A charging opening in the curved front panel of an artificial shin must be kept shut against rain, and opened daily with one fingernail without the cover getting lost. The opening is 14 × 9 mm with 3 mm corners, through a wall 1.65 mm thick; around it lies a recess 32.5 × 26.5 mm, 0.5 mm deep, whose floor has a 30 mm radius about an upright axis, and which runs on, 13 mm wide, to 20 mm below the opening's centre. Two 3 mm holes go through the wall 9.5 mm above that centre and 9 mm to each side, and 4,000 covers are wanted a year.

Daily bending and snapping ask for a soft, weatherproof rubber, so the cap is one piece of silicone, pressed in a two-part mould.

The plate is 32 × 26 mm and 1.2 mm thick, curved to the recess's floor, with 0.25 mm of play all round. Behind it a hollow collar fills the 14 × 9 mm opening. Its wall is 1.45 mm, thin enough to give, and a bead 0.4 mm larger than the opening on each side snaps behind the panel's wall. The mould needs no slides for that: silicone stretches off the undercut.

Two 3.2 mm studs with 4.2 mm heads go through the upper holes. They stay in when the collar is pulled out, so the open cap hangs from them. Below, a tab 12 mm wide stands 1.5 mm prouder than the plate and ends 4 mm short of the recess's end, which leaves room for the nail.

A collar and studs exactly as large as their holes would not be squeezed, and rain could creep past them. So the collar measures 14.3 × 9.3 mm outside, 0.3 mm more than the opening, and the studs are 0.2 mm thicker than their holes.

CAD program (CadQuery, mm):

```python
"""Charging cap, in its place on the shin: z runs up from the knee axis, y backward, and the opening's centre lies at z = -99.

The frame is the shin's body behind the panel; the recess's floor stands 2.5 off its front.
"""

import cadquery as cq

SIDES = (-1, 1)
FRAME_R = 27.5
FRONT_Y = -9
PANEL_T = 3
GASKET_ROOM = 1.35
FLAP_W, FLAP_H, FLAP_Z = 32, 26, -99
FLAP_STUDS, FLAP_STUD_D = [(side * 9, FLAP_Z + 9.5) for side in SIDES], 3  # the open cap hangs by them
TAB_W = 12
TAB_L = 3
TAB_T = 2.7
INLAY_DEPTH, INLAY_T = 0.5, 1.2
INLAY_BACK = GASKET_ROOM - INLAY_DEPTH
PORT_W, PORT_H = 14, 9  # takes the overmould of a micro-USB plug
COLLAR_SQUEEZE, STUD_SQUEEZE = 0.3, 0.2  # collar and studs are so much larger than their holes, to keep the rain out


def patch(width, height, z, radius=None, x=0):
    """A forward prism over an ellipse or a rounded rectangle, as seen from the front."""
    plan = cq.Workplane("XZ", origin=(x, FRONT_Y - 1, z))
    if radius:
        return plan.rect(width, height).extrude(2 * FRAME_R).edges("|Y").fillet(radius)
    return plan.ellipse(width / 2, height / 2).extrude(2 * FRAME_R)


def skin(prism, inner, outer):
    """A curved patch that lies between two distances off the frame's front."""
    shell = (
        cq.Workplane("XY", origin=(0, FRONT_Y, FLAP_Z))
        .circle(FRAME_R + outer)
        .circle(FRAME_R + inner)
        .extrude(FLAP_H, both=True)
    )
    return prism.intersect(shell)


seat = PANEL_T - INLAY_DEPTH
cap = skin(patch(FLAP_W, FLAP_H, FLAP_Z, 2), seat, seat + INLAY_T)

hollow = patch(PORT_W - 2.6, PORT_H - 2.6, FLAP_Z, 1.7)
collar = patch(PORT_W + COLLAR_SQUEEZE, PORT_H + COLLAR_SQUEEZE, FLAP_Z, 3 + COLLAR_SQUEEZE / 2).cut(hollow)
bead = patch(PORT_W + 0.8, PORT_H + 0.8, FLAP_Z, 3.4).cut(hollow)
cap = cap.union(skin(collar, INLAY_BACK - 0.5, seat + INLAY_T / 2))
cap = cap.union(skin(bead, INLAY_BACK - 1, INLAY_BACK))  # the bead snaps behind the port's rim

tab = patch(TAB_W, 2 * TAB_L, FLAP_Z - FLAP_H / 2, 2)
cap = cap.union(skin(tab, seat, seat + TAB_T))

for x, z in FLAP_STUDS:
    shank_d, head_d = FLAP_STUD_D + STUD_SQUEEZE, FLAP_STUD_D + 1.2
    cap = cap.union(skin(patch(shank_d, shank_d, z, x=x), INLAY_BACK - 0.5, seat + INLAY_T / 2))
    cap = cap.union(skin(patch(head_d, head_d, z, x=x), INLAY_BACK - 1.5, INLAY_BACK))

result = cap
```
